In the nose of a camera drone, a tilting camera and its servo lie in open half-bearings and a cradle, and this part must close them from above. Measured from the middle of the tilt axis, x across and y rearward, the 4 mm trunnions rest at x 8 to 9.3 mm on both sides, the camera drum is 16.4 mm across and 14.4 mm long, the servo fills x −6 to 9, y 11 to 27 and 4.1 mm above and below the axis, two gears 16 mm across end at x 12.5 on the axes y 0 and y 15 and must not creep off, and posts for 1.7 mm thread-forming screws end level with the axis at x ±17.8, y 0. A deck lies 12 mm above the axis and the side walls 21.8 mm out; the gears push with 2.7 N at most, it stays dry, and 50,000 are made a year.

One ABS moulding does three jobs: it caps both bearings, holds the servo down and keeps the gears on. It is a hat section, 1.2 mm thick in its roof and feet and 1.3 mm in its legs, that bridges the camera and stands on the two screw posts. The roof's underside lies 9 mm above the axis, 0.8 mm clear of the drum, and its top at 10.2 mm stays below the deck.

Two blocks hang from the roof and form the upper halves of the bearings, bored 4.2 mm for the 4 mm trunnions.

A tongue runs back over the servo, and two 1 mm ribs reach down from it to the case. Beside the servo's gear hangs a tab whose face is 0.3 mm from the gear, so it cannot leave its shaft. The hat's own leg stops the camera's gear after about 0.7 mm.

All of this can be drawn up and down, so the mould needs no side cores.

The part in FreeCAD (millimetres):

```python
"""Camera bracket. Caps the two journals and holds the servo down."""

import math
import FreeCAD as App
import Part
from FreeCAD import Vector

WALL = 1.2
DRAFT = 1.0
PIN_DRAFT = 0.6
CLEAR_D = 1.9
MODULE = 0.5
TILT_Y = -76.4
TILT_Z = 23.5
TRUNNION_D = 4
JOURNAL_X = (8, 9.3)
TILT_TEETH = 30
SERVO_Y = TILT_Y + MODULE * TILT_TEETH
SERVO_SIZE = (16, 8.2)
BRACKET_Z, BRACKET_SCREW_X, BRACKET_CHEEK = 32.5, 17.8, 13.4


def slope(degrees):
    return math.tan(math.radians(degrees))


def outline(points):
    """A closed wire through points."""
    return Part.makePolygon(points + points[:1])


def oblong(w, h, at, z, by=0):
    """A rectangle around at, at height z, drawn in by the inset."""
    x, y = w / 2 - by, h / 2 - by
    return outline([Vector(at[0] + i * x, at[1] + j * y, z) for i, j in ((-1, -1), (1, -1), (1, 1), (-1, 1))])


def stack(w, h, at, levels):
    """A ruled loft of one outline through levels (height, inset)."""
    return Part.makeLoft([oblong(w, h, at, z, by) for z, by in levels], True, True)


def pad(w, h, at, start, end, draft):
    """An extrusion that narrows from start to end by its draft."""
    return stack(w, h, at, [(start, 0), (end, abs(end - start) * slope(draft))])


def block(x0, x1, y0, y1, z0, z1):
    return Part.makeBox(x1 - x0, y1 - y0, z1 - z0, Vector(x0, y0, z0))


def both_sides(solid):
    return [solid, solid.mirror(Vector(0, 0, 0), Vector(1, 0, 0))]


def journal(y, face, root, width):
    """Half of the left trunnion's bearing, with a lead-in at its face."""
    way = math.copysign(1, root - face)
    return stack(JOURNAL_X[1] - JOURNAL_X[0], width, (sum(JOURNAL_X) / 2, y),
                 [(face, 0.3), (face + way * 0.6, 0), (root, -abs(root - face) * slope(PIN_DRAFT))])


top, cheek, reach = BRACKET_Z - TILT_Z, BRACKET_CHEEK, SERVO_Y - TILT_Y

# The hat's profile runs along y, between two drafted sides
hat = [(cheek, 0), (BRACKET_SCREW_X + 2.6, 0), (BRACKET_SCREW_X + 2.6, WALL), (cheek + WALL + 0.1, WALL), (cheek + WALL - 0.1, top + WALL)]
hat = hat + [(-x, z) for x, z in hat[::-1]] + [(0.2 - cheek, top), (cheek - 0.2, top)]
profile = Part.Face(outline([Vector(x, -6, z) for x, z in hat])).extrude(Vector(0, 12, 0))
sides = [(s * (4.2 - z * slope(DRAFT)), z) for s, z in ((-1, -1), (1, -1), (1, top + 3), (-1, top + 3))]
between = Part.Face(outline([Vector(-25, y, z) for y, z in sides])).extrude(Vector(50, 0, 0))
body = profile.common(between)

plate = block(-5, 8, 3, 25, top, top + WALL)
plate = plate.makeFillet(1, [e for e in plate.Edges if abs(e.Length - WALL) < 1e-6])

solids = [plate, block(0, cheek + 0.6, reach - 2.5, reach + 2.5, top, top + WALL)]
solids.append(pad(WALL, 5, (cheek, reach), top, 1, PIN_DRAFT))  # keeps the servo's gear on its shaft
solids += both_sides(journal(0, 0, top, 7))
solids += [pad(1, 8, (x, reach + 4), SERVO_SIZE[1] / 2, top, -DRAFT) for x in (-3, 6)]
body = body.multiFuse(solids).removeSplitter()

holes = [Part.makeCylinder((TRUNNION_D + 0.2) / 2, 22, Vector(-11, 0, 0), Vector(1, 0, 0))]
holes += [Part.makeCylinder(CLEAR_D / 2, 3, Vector(s * BRACKET_SCREW_X, 0, -1)) for s in (1, -1)]
for hole in holes:
    body = body.cut(hole)

result = body.removeSplitter()
Part.show(result)
```
